The cassette door of our grinder is a clear acrylic pane, 806 mm wide and 5 mm thick, which the operator slides up and down by hand. It needs something to hold, anywhere along its top edge.

Datum: the middle of the pane's top edge, on its front face. The pane's side edges run in channels that reach inward to 396 mm from the middle and stand 2 mm in front of the pane. With the door fully open, a fixed sill lies 24 mm below the datum, close to the pane's front. Nothing may touch it. The pane is fitted from below, behind the sill, with 2 mm between them.

Two balancers normally carry the door. If both fail, the hand lifts it all: pane 2.6 kg, carrier and fittings about 2 kg, so 46 N.

The view into the machine should stay clear. Clean room, 20 to 25 °C. Make 60 a year.

A plain bar along the whole top edge lets the operator take the door with either hand. I saw it from clear acrylic, 790 × 12 × 6 mm, and glue it to the pane once that is in the machine, as the bar would not pass behind the sill.

Acrylic on acrylic expands alike, so the long joint isn't strained when the room warms, and the bar hardly blocks the view. The joint is 790 × 6 = 4,740 mm². Spread over all of it, the full 46 N is only 0.01 MPa. One hand, 80 mm wide, lifts up to 12 mm out from the pane and so also prises at the joint, with 46 × 12 / (80 × 6² / 6) = 1.15 MPa. Acrylic cement holds more than 5 MPa, so there is no need to drill the pane for screws.

The length leaves 1 mm to the channel at each end. The bar is 6 mm high, which keeps it 24 − 6 = 18 mm above the sill when the door is open. It stands out 12 mm as a ledge for the fingers.

A gloved fingertip takes about 16 mm, so it has room there. A bar 15 mm high would be glued more firmly, but would leave only 9 mm. With the door open the fingers couldn't get under the ledge to lift it, and on the way down the sill could pinch them.

The bar also stiffens the pane's free upper edge. There the section is 17 mm thick instead of 5, which is (17/5)³ = 39 times as stiff over the bar's height.

The part in build123d (millimetres):

```python
"""Door grip."""

from build123d import *

X, Y, Z = Vector(1, 0, 0), Vector(0, 1, 0), Vector(0, 0, 1)


def span(size, middle=0):
    return middle - size / 2, middle + size / 2


OPENING = 405  # half the width between the pillars
GRIP = (12, 6)  # how far it stands out, height; low, so that fingers fit between it and the sill
TRACK = (9, 9)
SKETCH_PLANE = {"x": Plane.YZ, "y": Plane.XZ, "z": Plane.XY}  # sketch coordinates: (y, z), (x, z), (x, y)
ALONG = {"x": X, "y": Y, "z": Z}


def pad(face, axis, ends, mode=Mode.ADD):
    """Extrudes a sketch between two coordinates on an axis."""
    extrude(Pos(ALONG[axis] * min(ends)) * (SKETCH_PLANE[axis] * face), abs(ends[1] - ends[0]), dir=ALONG[axis], mode=mode)


def outline(points, r=0):
    with BuildSketch(mode=Mode.PRIVATE) as sketch:
        Polygon(*points, align=None)
        if r:
            fillet(sketch.vertices(), r)
    return sketch.sketch


def oblong(us, vs, r=0):
    return outline([(min(us), min(vs)), (max(us), min(vs)), (max(us), max(vs)), (min(us), max(vs))], r)


def block(xs, ys, zs, mode=Mode.ADD, r=0, axis="z"):
    """A box between coordinates; r rounds the edges that run along the axis."""
    us, vs, ends = {"x": (ys, zs, xs), "y": (xs, zs, ys), "z": (xs, ys, zs)}[axis]
    pad(oblong(us, vs, r), axis, ends, mode)


with BuildPart() as bar:
    block(span(2 * (OPENING - TRACK[0] - 1)), (-GRIP[0], 0), (-GRIP[1], 0))

result = bar.part
```
